Please design the shaft of a small ball screw, 500 a year. It turns at up to 3,000 rpm and pushes a nut along with 1 kN, or 8.6 kN in a crash.

Heights are from the drive end's face. An M18 x 1.5 locknut sits below 11 mm. A pulley hub, bore 18 H7 with a 6 x 6 x 16 key, runs from 11 to 31. A thrust bearing of bore 25 runs from 31 to 46. The locknut must clamp hub and bearing ring together against the shaft.

Balls of 2.381 mm run on a 12 mm circle, lead 4 mm right hand, touching at 45 degrees. The nut's bore is 12.5. Its wipers sweep from 68.5 to 207.5 and need the full groove there. The nut winds on from the far end, which has no bearing.

Stay under 240 mm. Lead error of 0.1 mm over the stroke is acceptable. We have no thread grinder, and sending that work out is too dear.

A 3.5 mm keyway would cut through a sleeve pressed on the screw, so I turn one piece from 31CrMoV9. The groove is chased, nitrided and polished. Nitriding needs no quench, so the slender end should stay straight enough for 0.1 mm of lead error without thread grinding.

The groove is a Gothic arch of 1.25 mm radius, 0.525 of the ball. Its root is 9.6 mm across, which sees 8,600 / 72 = 119 MPa in a crash. The outside is 11.6 mm, 0.45 clear of the nut's bore. Full depth starts at 67 mm, below the wipers' sweep, and the groove runs out over 0.3 turn.

The journal is 14 mm long under a 15 mm bearing, so the hub clamps the ring against a 33 mm collar. Journal and pulley seat are ground between 60 degree centres, with reliefs for the wheel. At 211 mm the tip has a 1.2 mm chamfer, deeper than the groove, to lead the nut on.

CAD program (CadQuery, mm):

```python
"""Screw shaft."""

from math import cos, hypot, pi, radians, sin, tan
import cadquery as cq

LEAD = 4
BALL_CIRCLE = 12
SCREW_D = 11.6
BALL_D = 2.381  # 3/32 inch, ISO 3290 grade 10, stocked in lots 0.001 apart
GROOVE_R = 1.25
CONTACT_ANGLE = 45
PRELOAD = 0.001  # each nut gets the lot that is so much larger than its gauged track: four-point contact, no backlash
FLARE = 20  # straight edge of the groove, the ramp that returning balls climb
SLANT = hypot(1, LEAD / (pi * BALL_CIRCLE))  # the arch stands square to the helix, so it is wider along the axis
SHAFT_L = 211  # far end plain and free, beyond the nut at full stroke
SEAT_D = 18
SEAT_TOP = 32
JOURNAL_D, JOURNAL_TOP = 25, 46  # js5, for a bearing 25 x 52 x 15 that takes thrust both ways (QJ205)
COLLAR_D, COLLAR_TOP = 33, 53
TIP_CHAMFER = 1.2  # to under the groove's root: leads balls and wipers on, and leaves no knife edge
NECK_R = 1.5
EDGE, END_CHAMFER = 0.5, 1
RELIEF_W, RELIEF_DEPTH = 1.5, 0.25  # for the wheel at the ground shoulders
KEY_W, KEY_L, KEY_DEPTH, KEY_Z = 6, 16, 3.5, 22  # DIN 6885 A 6 x 6 x 16
CENTRE_D, CENTRE_ANGLE, PILOT_D, PILOT_DEPTH = 4.25, 60, 2, 4  # DIN 332 A 2 centre holes
CENTRE_DEPTH = CENTRE_D / 2 / tan(radians(CENTRE_ANGLE / 2))
GROOVE_START = 67  # full depth from here up, on the keyway's side
RUN_OUT, RUN_OUT_RISE = 0.3, 1.1  # turns, mm


def rims(piece, *places):
    """The round edges of a turned piece at each (diameter, height)."""
    return piece.edges("%CIRCLE").filter(lambda e: (round(2 * e.radius(), 2), round(e.Center().z, 2)) in places)


def flank(angle, gap=0):
    """Depth under the ball circle and half width of the groove, at an angle from its bottom."""
    offset = GROOVE_R - (BALL_D - PRELOAD) / 2
    r = GROOVE_R - gap
    return (r * cos(radians(angle)) - offset * cos(radians(CONTACT_ANGLE)),
            SLANT * max(r * sin(radians(angle)) - offset * sin(radians(CONTACT_ANGLE)), 0))


def groove_section(side, gap=0):
    """The Gothic arch in a plane through the axis: side -1 in the screw, 1 in the nut."""
    r = BALL_CIRCLE / 2
    arch = [flank(angle, gap) for angle in (0, CONTACT_ANGLE, 90 - FLARE)]
    depth, half = arch[-1]
    top = half + depth * tan(radians(FLARE))
    bottom, middle, end = [(r + side * d, w) for d, w in arch]
    return (
        cq.Workplane("XZ")
        .moveTo(*bottom)
        .threePointArc(middle, end)
        .lineTo(r, top)
        .lineTo(r, 0)
        .lineTo(r, -top)
        .lineTo(end[0], -end[1])
        .threePointArc((middle[0], -middle[1]), bottom)
        .close()
    )


def groove_turn(side, gap=0):
    helix = cq.Wire.makeHelix(LEAD, LEAD, BALL_CIRCLE / 2)
    return groove_section(side, gap).sweep(helix, isFrenet=True)


def groove_run_out():
    """The groove rises out of the neck on a spiral."""
    section = groove_section(-1).val()
    sections = [
        section.moved(
            cq.Location((0, 0, 0), (0, 0, 1), -360 * RUN_OUT * t)
            * cq.Location((RUN_OUT_RISE * t, 0, -LEAD * RUN_OUT * t))
        )
        for t in (i / 8 for i in range(9))
    ]
    return cq.Workplane(obj=cq.Solid.makeLoft(sections))


shaft = (
    cq.Workplane("XY")
    .circle(SEAT_D / 2).extrude(SEAT_TOP)
    .faces(">Z").workplane().circle(JOURNAL_D / 2).extrude(JOURNAL_TOP - SEAT_TOP)
    .faces(">Z").workplane().circle(COLLAR_D / 2).extrude(COLLAR_TOP - JOURNAL_TOP)
    .faces(">Z").workplane().circle(SCREW_D / 2).extrude(SHAFT_L - COLLAR_TOP)
)
shaft = rims(shaft, (JOURNAL_D, SEAT_TOP), (COLLAR_D, JOURNAL_TOP), (COLLAR_D, COLLAR_TOP)).chamfer(EDGE)
shaft = rims(shaft, (SCREW_D, SHAFT_L)).chamfer(TIP_CHAMFER)
shaft = rims(shaft, (SEAT_D, 0)).chamfer(END_CHAMFER)
shaft = rims(shaft, (SCREW_D, COLLAR_TOP)).fillet(NECK_R)

# grinding reliefs and centre holes
reliefs = (
    cq.Workplane("XZ")
    .pushPoints([(SEAT_D / 2, SEAT_TOP - RELIEF_W / 2), (JOURNAL_D / 2, JOURNAL_TOP - RELIEF_W / 2)])
    .rect(2 * RELIEF_DEPTH, RELIEF_W)
    .revolve(360, (0, 0, 0), (0, 1, 0))
)
near_centre = (
    cq.Workplane("XZ")
    .polyline([(0, 0), (CENTRE_D / 2, 0), (0, CENTRE_DEPTH)])
    .close()
    .revolve(360, (0, 0, 0), (0, 1, 0))
)
far_centre = (
    cq.Workplane("XZ")
    .polyline([(0, SHAFT_L), (0, SHAFT_L - CENTRE_DEPTH), (CENTRE_D / 2, SHAFT_L)])
    .close()
    .revolve(360, (0, 0, 0), (0, 1, 0))
)
shaft = shaft.cut(reliefs).cut(near_centre).cut(far_centre)

# room for the centres' points
shaft = shaft.faces(">Z").workplane(origin=(0, 0, SHAFT_L)).hole(PILOT_D, PILOT_DEPTH)
shaft = shaft.faces("<Z").workplane(origin=(0, 0, 0)).hole(PILOT_D, PILOT_DEPTH)

# keyway
keyway = (
    cq.Workplane("YZ", origin=(SEAT_D / 2, 0, KEY_Z))
    .slot2D(KEY_L, KEY_W, 90)
    .extrude(-KEY_DEPTH)
)
shaft = shaft.cut(keyway)

# ball groove
turn = groove_turn(-1).val()
groove = cq.Workplane("XY").newObject(
    [turn.moved(cq.Location((0, 0, z))) for z in range(GROOVE_START, SHAFT_L + LEAD, LEAD)]
)
shaft = shaft.cut(groove)
shaft = shaft.cut(groove_run_out().translate((0, 0, GROOVE_START)))

result = shaft
```
